Each hand of a service robot has two finger servos side by side. This part holds them and joins them to the wrist. x runs from the wrist bracket's face toward the fingertips.

- Wrist bracket: a flat web with four M3 screws at y = ±14, z = ±8.
- Servos: 36 mm thick along y and 36 mm wide along z, their middles at z = ±20. Their tail faces lie at x = 8. Each has M2.5 threads in both broad faces at x = 15, 13 mm to each side of its middle.
- Each servo can twist with 3.1 N m at stall, about y.
- The servos' fronts must stay free for the fingers.
- Payload 0.5 kg; room temperature.
- Two a year.

The servos are stiff boxes themselves, so they need only a floor and two sides. The palm is a short channel, printed in ABS: an 8 mm floor with 3 mm walls that rise 14 mm over the servos' broad faces. It stands on the wrist face while it prints, and since the channel opens upward nothing needs support.

Between the walls are 36.2 mm, which gives each servo 0.1 mm a side. Both tails rest on the floor. At stall 3.1 N m over screws 26 mm apart makes 119 N, shared by both walls, so about 60 N a screw; on 3 mm of wall that is 8 MPa.

The wrist's four screws go into brass inserts in the floor. Their holes are 6.5 mm deep and leave 1.5 mm under the servos. The channel is 76 mm long, just the width of the two servos with the 4 mm between them, and open at both ends.

The part in CadQuery (millimetres):

```python
"""Palm. A channel that holds the two finger servos side by side."""

import cadquery as cq

CLEAR = {2: 2.4, 2.5: 2.9, 3: 3.4, 4: 4.5, 5: 5.5, 6: 6.6, 8: 9}  # ISO 273 medium
SIDES = (-1, 1)
INSERT_D = 4
INSERT_HOLE = 7


def pm(size, about=0):
    """The two places that lie size to each side of about."""
    return about - size, about + size


SMALL = dict(w=36, tail=39, t=36, hole_x=13, hole_y=(-20, -32))
SERVO_PLAY = 0.2
BRACKET_T = 3
BRACKET_REACH = 28
BRACKET_SCREW = (8, 16)
BRACKET_BACK = BRACKET_REACH + BRACKET_T
PALM_T, PALM_WALL, PALM_L, FINGER_SIDE = 8, 3, 32, 20
FINGER_AT = BRACKET_BACK + PALM_T + SMALL["tail"]

PALM_INSERTS = [(z * 7 / 8, x) for x in pm(BRACKET_SCREW[0]) for z in pm(BRACKET_SCREW[1])]
PALM_SCREWS = [(FINGER_AT - BRACKET_BACK + SMALL["hole_y"][1], s * FINGER_SIDE + x) for s in SIDES for x in pm(SMALL["hole_x"])]

inner, half = SMALL["t"] / 2 + SERVO_PLAY / 2, FINGER_SIDE + SMALL["w"] / 2

channel = (
    cq.Workplane("YZ", origin=(PALM_T, 0, 0))
    .rect(2 * inner, 2 * half)
    .extrude(PALM_L - PALM_T)
)
inserts = (
    cq.Workplane("YZ")
    .pushPoints(PALM_INSERTS)
    .circle(INSERT_D / 2)
    .extrude(INSERT_HOLE - 0.5)
)
screws = (
    cq.Workplane("XZ")
    .pushPoints(PALM_SCREWS)
    .circle(CLEAR[2.5] / 2)
    .extrude(2 * inner, both=True)
)

palm = (
    cq.Workplane("YZ")
    .rect(2 * (inner + PALM_WALL), 2 * half)
    .extrude(PALM_T + 14)
    .edges("|X")
    .fillet(2)
    .cut(channel)
    .cut(inserts)
    .cut(screws)
)

result = palm
```
